A vacuum gripper turns with a robot's tool flange, while its air arrives through a ring that stands still. This part joins all three. Datum: the flange's face, z toward the carton, mm.
- Flange ISO 9409-1-50-4-M6: 63 across, 10 high, recess 31.5 x 6, four M6 on a 50 circle, pin 6 at x = 25. Behind it a reducer, 70 across, reaches z = -12.
- Gripper body, flat on z = 5: pilot bore 31.5 x 3, the same screws and pin, vacuum inlet 5 wide at x = -37, in a recess 9 x 1.1 whose O-ring, 6 x 1.5, seals against this part.
- Air ring: plain bore 85.5, from z = -12.75 to 4.75, air port at z = -4. It must be held lengthwise and sealed at 70 kPa of vacuum, turning at 60 rpm.
- Load: 190 N down, 190 N sideways, 35 N m.
- Dust, 0 to 40 °C; 400 a year.

Most of the air ring's height lies round the flange and not below it, so the carton stays close to the wrist. This makes the adapter a cup. It is turned from 6061 bar, and the cup is milled out round its spigot. The cup clears the flange and the reducer by 1 mm.

Spigots of 31.46 mm on both sides centre it in flange and gripper, with 5 mm of solid metal between for the screws to clamp.

The hub is 85.2 mm across, 0.15 mm clear of the ring. A lip of 92 mm behind the ring and the gripper body in front hold it with 0.25 mm of play at each end. At z = -4 a channel 4 mm wide collects the air between two O-ring grooves, whose 82 mm root squeezes a 2 mm cord by about an eighth. A 5 mm hole at x = -37 leads from the channel to the gripper.

The part in FreeCAD (millimetres):

```python
"""Gripper adapter."""

import math
import FreeCAD as App
import Part
from FreeCAD import Vector

CLEAR = {3: 3.4, 4: 4.5, 5: 5.5, 6: 6.6, 8: 9, 10: 11, 12: 13.5, 16: 18}


def polar(r, degrees):
    return r * math.cos(math.radians(degrees)), r * math.sin(math.radians(degrees))


def ring(pcd, count, start=0):
    return [polar(pcd / 2, start + 360 * k / count) for k in range(count)]


def corners(w, h, about=(0, 0)):
    return [(about[0] + i * w / 2, about[1] + j * h / 2) for i, j in ((1, 1), (-1, 1), (-1, -1), (1, -1))]


FIT = 0.04
TOOL_RING, TOOL_PIN = ring(50, 4, 45), [(25, 0)]
ADAPTER_T = 5
RING_BORE = 85.5
RING_H = 17.5
RING_PLAY = 0.25
SWIVEL_Z = -4
HUB_R, CUP_R, LIP_Z = RING_BORE / 2 - 0.15, 32.5, SWIVEL_Z - RING_H / 2 - RING_PLAY
ADAPTER = [(0, -4), (15.25, -4), (15.75 - FIT / 2, -3.5), (15.75 - FIT / 2, 0), (CUP_R, 0), (CUP_R, -11), (36, -11), (36, LIP_Z - 2), (46, LIP_Z - 2), (46, LIP_Z), (HUB_R, LIP_Z), (HUB_R, ADAPTER_T - 0.5), (HUB_R - 0.5, ADAPTER_T),
           (15.75 - FIT / 2, ADAPTER_T), (15.75 - FIT / 2, ADAPTER_T + 2), (15.25, ADAPTER_T + 2.5), (0, ADAPTER_T + 2.5)]
CHANNEL_WIDTH = 4
SWIVEL_CHANNEL = (SWIVEL_Z, CHANNEL_WIDTH, 75)  # z, width, root
SWIVEL_SEALS = [(SWIVEL_Z + side * 5.2, 2.65, 82) for side in (-1, 1)]
VACUUM_WAY_R = 37
# places, diameter, depth below the adapter's top face
ADAPTER_WAY = ([(-VACUUM_WAY_R, 0)], 5, ADAPTER_T - SWIVEL_Z + CHANNEL_WIDTH / 2)
ADAPTER_BOLTS = (TOOL_RING, CLEAR[6], ADAPTER_T)
ADAPTER_PIN = (TOOL_PIN, 6.1, ADAPTER_T)


def turned(section):
    """A round body about Z, from its half section: corners (r, z)."""
    points = [Vector(r, 0, z) for r, z in section]
    half = Part.Face(Part.makePolygon(points + points[:1]))
    return half.revolve(Vector(0, 0, 0), Vector(0, 0, 1), 360)


adapter = turned(ADAPTER)
for z, width, root in (SWIVEL_CHANNEL, *SWIVEL_SEALS):
    adapter = adapter.cut(turned(corners(10, width, (root / 2 + 5, z))))
for at, d, depth in (ADAPTER_BOLTS, ADAPTER_PIN, ADAPTER_WAY):
    for x, y in at:
        adapter = adapter.cut(Part.makeCylinder(d / 2, depth, Vector(x, y, ADAPTER_T - depth)))

result = adapter.removeSplitter()
Part.show(result)
```
